This is the lower skirt round a robotic mower's nose and sides. It is fixed to a shell that floats, moving up to 10 mm rearward and 4 mm sideways.

Datum: ground under the rear axle, z up, nose toward -y, mm.
- Shell's lower edge, (y,z): (-475,105), (-392,131), (-350,96), then level.
- Shell bosses for 2.9 mm screws from below: (±120,-417,121), (±158.5,-299,96), (±160,-178,96).
- A charging housing hangs from it by two 3.9 mm screws at (±79,-445); its ears' tops lie at z=104.9. The station can push it back with 80 N.
- A station tongue 92 wide, centred at z=82, must enter from ahead.
- The fixed tub's lugs reach forward to y=-437, with undersides at about z=110; Ø9 bosses under them at (±91,-430) end at z=100.
- Drive wheels: Ø225, axis y=0, z=112.5, inner faces at x=±137.
- Outdoors in sun; knocks at 0.4 m/s.

Sun and daily knocks point to ASA, and a skirt with this much shape is a moulding, with 3 mm walls. Its hem is 50 mm above the ground. The sides end near y=-122, which leaves over 11 mm to the wheel at the seam's height, enough for the 10 mm of float.

The opening for the tongue is 94 mm wide at the top and 122 at its widest, so the nose can arrive off centre. It faces forward, across the mould's opening, and needs a slide.

The housing hangs on two channel-shaped tabs, 18 mm wide, each taking 40 N. A flat tab would flex; the channel's cheeks stiffen it, and a gusset ties each tab to the nose wall. The cheeks slope down toward the rear so that they pass under the tub's lugs when the shell is pushed back. The screw heads lie inside the channels. With the screws at y=-445, the tabs would miss the tub's bosses by 0.6 mm straight back. With the shell 4 mm to the side as well, a tab's outer corner would strike its boss after 7 mm, and at 10 mm would overlap it by 2.4 mm. So the tabs with their screws and gussets sit 4 mm further forward, the screws at y=-449, and clear the bosses by 0.8 mm with the shell fully back and aside. That also brings the load nearer the nose wall. The housing's designer is asked to move its ears, with their screw holes, forward by the same 4 mm. Six shelves under the seam take the shell's screws. The four at the sides lie at z=95.6, 0.4 mm short of their bosses, so their screws would pull the seam shut; a pad 0.4 mm high round each hole meets the boss and keeps the seam open.

The part in build123d (millimetres):

```python
"""Bumper. The dark skirt round nose and sides, screwed under the shell. It is open for the station's tongue, and carries the charging housing on two channel-shaped tabs."""

import math
from functools import cache
from build123d import *

WALL = 3
THIN = 2.5
DRAFT = 1
SEAM = 0.4
BIG, SMALL = 3.9, 2.9  # thread-forming screws
CLEAR = {BIG: 4.5, SMALL: 3.4}
CORNER_R, THIN_CORNER_R, ROOT_R, SHUT_OFF = WALL / 2, THIN / 2, 0.8, 5  # inside corners of walls, roots of bosses, and the lean where steel shuts on steel
FLANK_Z, NOSE, TAIL = 70, (0, -471, 0, 24), (0, 140, 0, -10)
FLANK = [(90, -470, -14, 24), (110, -459, -11, 22), (127, -445, -11, 15), (142, -428, -12, 10), (155, -408, -14, 7), (164, -383, -15, 4),
         (168.5, -350, -15, 0), (169, -310, -15, 0), (169, -270, -15, 0), (169, -230, -15, 0), (169, -195, -14, 0), (169, -165, -10, 0),
         (169, -140, -5, 0), (169.5, -115, -2.2, 0), (171, -85, -1.8, 0), (172, -50, -1.8, 0), (172, 0, -1.8, 0), (171, 55, -1.8, -4), (169, 116, -1.8, -10)]
SEAM_LINE = [(-475, 105), (-392, 131), (-350, 96)]  # (y, z) between shell and bumper
HEM_Z, HEM_NOSE, BUMPER_END = 50, (0, -489, 60, 70), -122
HEM = [(97, -481, 60, 70), (119, -469, 61, 70), (137, -451, 63, 70), (152, -430, 65, 72), (165, -407, 67, 75), (174, -381, 71, 79),
       (179, -350, 74, 83), *[(180, y, 75, 84) for _, y, _, _ in FLANK[7:]]]
BAND_LEAN, BUMPER_LUGS, BROW_GROOVE = 3, (-332, -250, -160), (72, -465, 104.7)  # y of the lugs under the seam; half length, y and z of the groove over the fascia
FASCIA = [(62, 92, -478, 112), (103, 71, -472, 82), (107, 69, -460, 80)]  # z, half width, y of its face, half width at its root
PORT = [(55, 63.5, 1), (61, 70, 2), (47, 101, 3)]  # (x, z) of the charging opening
LIP = [(HEM_Z - 1, 38, -489.5), (64, 56, -479)]  # z, half width and y of the ramp under it
BUMPER_SCREWS = [(120, -417, 121), (158.5, -299, 95.6), (160, -178, 95.6)]
DOCK_Z = (61, 104.9)
DOCK_SCREW = (79, -449)  # so far forward, the tabs miss the tub's bosses with the shell fully back and aside
DOCK_TAB, DOCK_CHEEK = (18, 7), (-441, -454, 3.8)  # width and end radius of the bumper's tabs; y at which the slope over their cheeks begins, just behind them, and ends, and its rise
DOCK_GUSSET = (86.8, -450.5, -470, 17)  # under each tab's outer cheek: x, y of its toe and of its heel, and its depth there


def tan(degrees):
    return math.tan(math.radians(degrees))


def both(half):
    """A right half, listed counter-clockwise, with its mirror image."""
    return [*half, *[(-x, *rest) for x, *rest in reversed(half) if x]]


def oblong(width, length, r, x=0, y=0):
    return [(x + i * width / 2, y + j * length / 2, r) for i, j in ((1, -1), (1, 1), (-1, 1), (-1, -1))]


def outline(corners, grow=0.0):
    """The wire round counter-clockwise corners (x, y, radius), grown outward."""
    spots, runs = [Vector(*c[:2]) for c in corners], []
    for k, corner in enumerate(corners):
        a, b = (spots[k] - spots[k - 1]).normalized(), (spots[(k + 1) % len(spots)] - spots[k]).normalized()
        turn = math.atan2(a.cross(b).Z, a.dot(b))
        tip = spots[k] + Vector(a.Y + b.Y, -a.X - b.X) * (grow / (1 + a.dot(b)))
        r = max(corner[2] + math.copysign(1, turn) * grow, 0.3) if corner[2:] and corner[2] else 0
        reach = r * abs(math.tan(turn / 2))
        runs.append((tip - a * reach, tip + (b - a).normalized() * (r / math.cos(turn / 2) - r), tip + b * reach) if r else (tip,))
    edges = []
    for run, following in zip(runs, runs[1:] + runs[:1]):
        edges += [Edge.make_three_point_arc(*run)] if run[1:] else []
        edges.append(Edge.make_line(run[-1], following[0]))
    return Wire(edges)


def profile(corners, grow=0.0):
    return Face(outline(corners, grow))


def stack(*levels):
    """A ruled solid through outlines, each given as (z or plane, corners, grow)."""
    return Solid.make_loft([(at if isinstance(at, Plane) else Plane.XY.offset(at)) * outline(*rest) for at, *rest in levels], ruled=True)


def drafted(corners, root, end, grow=0.0, draft=DRAFT):
    """A prism that has the outline's size at z = end and widens toward z = root."""
    return stack((root, corners, grow + abs(end - root) * tan(draft)), (end, corners, grow))


def post(x, y, root, end, d, draft=DRAFT):
    """A round boss or pin of diameter d at z = end, which widens toward z = root."""
    at = Plane((x, y, end), x_dir=(1, 0, 0), z_dir=(0, 0, math.copysign(1, root - end)))
    length = abs(root - end)
    return Solid.make_cone(d / 2, d / 2 + length * tan(draft), length, at) if draft else Solid.make_cylinder(d / 2, length, at)


def take(*solids):
    """Cuts solids from the part that is being built."""
    add(list(solids), mode=Mode.SUBTRACT)


def sharp_edges(shape, hollow, least=55):
    """The inside corners (hollow) or the outside edges of a shape at which its faces turn by more than so many degrees."""
    normals, found = {}, []
    for face in shape.faces():
        for edge in face.edges():
            normal = face.normal_at(edge @ 0.5)
            if edge in normals and normal.get_angle(normals[edge]) > least and (normals[edge].cross(normal).dot(edge % 0.5) > 0) == hollow:
                found.append(edge)
            normals[edge] = normal
    return ShapeList(found)


def rounded(shape, r, where=lambda edge: True, hollow=False, least=55):
    """A body with a radius on its sharp outside edges, or in its inside corners."""
    return shape.solid().fillet(r, sharp_edges(shape, hollow, least).filter_by(where))


def across(points, half=400, grow=0.0):
    """A side view (y, z), drawn across the machine."""
    return Solid.extrude(Plane.YZ.offset(-half) * profile(points, grow), (2 * half, 0, 0))


def rib(a, b, root, end, thick=1.6):
    """A drafted rib between two points of the plan."""
    middle, run = (Vector(*a) + Vector(*b)) / 2, Vector(*b) - Vector(*a)
    return drafted(oblong(run.length, thick, 0), root, end, draft=0.7).rotate(Axis.Z, math.degrees(math.atan2(run.Y, run.X))).translate(middle)


def pairs(places):
    return [(side * x, *rest) for x, *rest in places for side in (1, -1)]


def front(y):
    """The plane at y whose own x and y are the machine's x and z."""
    return Plane.XZ.offset(-y)


def curve(points, parameters):
    return Edge.make_spline([Vector(p) for p in points], parameters=list(parameters))


def girdle(nose, side, tail, depth):
    """A closed line round the machine through points (x, y, z), moved inward."""
    spots, moved, run = [Vector(p[:2]) for p in (nose, *side, tail)], [], [0]
    for k, point in enumerate(side):
        a, b = (spots[k + 1] - spots[k]).normalized(), (spots[k + 2] - spots[k + 1]).normalized()
        moved.append(Vector(point) + Vector(-a.Y - b.Y, a.X + b.X) * (depth / (1 + a.dot(b))))
    for a, b in zip(FLANK, FLANK[1:]):
        run.append(run[-1] + math.dist(a[:2], b[:2]))
    flank = curve(moved, run)
    ends = [curve([(way * p.X, p.Y, p.Z), Vector(middle) + Vector(0, -way * depth), (-way * p.X, p.Y, p.Z)], range(3))
            for p, middle, way in ((moved[0], nose, -1), (moved[-1], tail, 1))]
    return Wire([ends[0], flank, ends[1], curve([(-p.X, p.Y, p.Z) for p in moved[::-1]], [run[-1] - t for t in run[::-1]])])


def leaned(station, z):
    x, y, dx, dy = station
    return x + dx * (z - FLANK_Z) / 100, y + dy * (z - FLANK_Z) / 100, z


def flank_line(z, depth):
    return girdle(leaned(NOSE, z), [leaned(s, z) for s in FLANK], leaned(TAIL, z), depth)


def below_bumper_seam(lift=0.0):
    line = [(y, z + lift) for y, z in SEAM_LINE]
    return across([(-600, -50), (0, -50), (0, line[-1][1]), *line[::-1], (-600, line[0][1])], 300)


def lip_ramp(depth):
    (z0, w0, y0), (z1, w1, y1) = LIP
    return stack(*[(z, both([(w + 9 + depth, y - 12 + depth), (w + depth / 2, y + 1.25 * depth)]), 0) for z, w, y in ((z0, w0, y0), (z1, w1, y1))],
                 (z1 + 7, both([(w1 + 14 + depth, y1 - 8 + depth), (w1 + 5 + depth / 2, y1 + 3 + 1.25 * depth)]), 0))


@cache
def skirt(depth):
    """The bumper's body: band, ledge and wall, with the fascia round the charging opening."""
    drop, tail = 0.6 * depth, (0, 150)
    lines = [girdle((*HEM_NOSE[:2], HEM_Z - depth), [(x, y, HEM_Z - depth) for x, y, *_ in HEM], (*tail, HEM_Z - depth), depth),
             girdle((*HEM_NOSE[:2], HEM_NOSE[2] - drop), [(x, y, z - drop) for x, y, z, _ in HEM], (*tail, HEM[-1][2] - drop), depth + BAND_LEAN),
             girdle(leaned(NOSE, HEM_NOSE[3] - drop), [leaned(s, h[3] - drop) for s, h in zip(FLANK, HEM)], leaned(TAIL, HEM[-1][3] - drop), depth),
             flank_line(140 + depth, depth)]
    levels = [(z - depth * (k > 0), both([(w, y), (root, y + 16), (root, -440)]), -depth) for k, (z, w, y, root) in enumerate(FASCIA)]
    fascia = stack((HEM_Z - depth, levels[0][1], 0.3 - depth), *levels)
    end = across([(BUMPER_END - depth + 1, 0), (300, 0), (300, 200), (BUMPER_END - depth - 3, 200)])
    return Solid.make_loft(lines, ruled=True).cut(end).fuse(fascia).cut(lip_ramp(depth)).solid()


def port_way():
    return stack((front(-500), both(PORT), 0.7), (front(-450), both(PORT), -0.2))


def bumper_gap():
    """Between the two short walls that close the bumper's ends; their edges lean, since the core shuts on the cavity there."""
    return drafted(oblong(304, 40, 0, 0, BUMPER_END), 40, 100, draft=SHUT_OFF - 1)


def dock_tabs(low, high, grow):
    """Drafted prisms of the two tabs in the bumper's nose from which the charging housing hangs."""
    return [drafted(oblong(DOCK_TAB[0] + 2 * grow, 30 + 2 * grow, DOCK_TAB[1], x, y - 10), high, low) for x, y in pairs([DOCK_SCREW])]


def over_cheeks(half):
    """All that lies over the sloping cheeks of the tabs, which pass under the tub's lugs."""
    (toe, crest, rise), floor = DOCK_CHEEK, DOCK_Z[1] + WALL
    return across([(toe, floor), (toe + 6, floor), (toe + 6, floor + 11), (crest, floor + 11), (crest, floor + rise)], half)


def dock_gussets():
    """They brace the tabs against the nose's wall, beside the housing's ears."""
    (x, toe, heel, depth), tab = DOCK_GUSSET, DOCK_Z[1]
    slope = across([(heel, tab + 2), (heel, tab - depth), (toe, tab), (toe, tab + 2)])
    return [rib((side * x, toe), (side * x, heel), tab + 2, tab - depth - 1) & slope for side in (1, -1)]


tab, (half, groove_y, groove_z) = DOCK_Z[1], BROW_GROOVE
floor, width, crest = tab + WALL, DOCK_TAB[0], DOCK_CHEEK[1]
with BuildPart() as room:
    add(skirt(WALL))
    fillet(sharp_edges(room.part, False).filter_by(lambda e: e.center().Y > BUMPER_END - 8 and HEM_Z < e.center().Z < 135), CORNER_R)
    for k, (x, y, z) in enumerate(pairs(BUMPER_SCREWS)):
        outward = math.degrees(math.atan2(-0.85 * (k < 2), math.copysign(1, x)))
        take((Pos(x, y) * Rot(0, 0, outward) * drafted(oblong(36, 18, 2, 12.5 if k > 1 else 9), z - 20, z + 20, draft=0)).cut(below_bumper_seam(-SEAM - WALL)))
    fillet(sharp_edges(room.part, False).filter_by(lambda e: abs(e.center().X) > 110 and 90 < e.center().Z < 135), THIN_CORNER_R)
    take(*[post(x, y, z + 8, z - WALL, 11) for x, y, z in pairs(BUMPER_SCREWS[:1])], *dock_tabs(tab, tab + 8, 0))  # just higher than the seam leaves them, where the next fillets miss their rounded ends
    fillet(sharp_edges(room.part, False).filter_by(lambda e: abs(abs(e.center().X) - DOCK_SCREW[0]) < width / 2 + 1 and e.center().Y < crest and tab - 0.1 < e.center().Z < tab + 7), CORNER_R)
    take(*dock_gussets())
    take(*[drafted(oblong(14, 8, 0.5, x, y), 100, SEAM_LINE[-1][1] - 4) for x, y in pairs([(167.5, y) for y in BUMPER_LUGS])])
with BuildPart() as bumper:
    add(skirt(0))
    take(room.part)
    add(below_bumper_seam(-SEAM), mode=Mode.INTERSECT)
    add([post(x, y, z - 1, z + SEAM, 6) for x, y, z in pairs(BUMPER_SCREWS[1:])])  # pads that meet the shell's side bosses and keep the seam open
    take(port_way(), bumper_gap(), *[post(x, y, z + 8, z, 7.4) for x, y, z in pairs(BUMPER_SCREWS[:1])])
    take(*[rounded(drafted(oblong(width - 2 * WALL, 14, 2, x, y + 2), tab + 14, floor), ROOT_R, lambda e: e.center().Z < floor + 1) for x, y in pairs([DOCK_SCREW])])
    take(over_cheeks(DOCK_SCREW[0] + width / 2 + 1))
    take(across([(groove_y - 3, groove_z + 0.8), (groove_y, groove_z - 0.8), (groove_y + 1.5, groove_z - 0.4), (groove_y + 2.5, groove_z + 3)], half)
         & drafted(oblong(2 * half - 2, 20, 0, 0, groove_y), groove_z + 4, groove_z - 2, draft=10))
    take(*[post(x, y, z + 1, z - WALL - 1, CLEAR[SMALL], 0) for x, y, z in pairs(BUMPER_SCREWS)], *[post(x, y, tab - 1, tab + 4, CLEAR[BIG], 0) for x, y in pairs([DOCK_SCREW])])

result = bumper.part
```
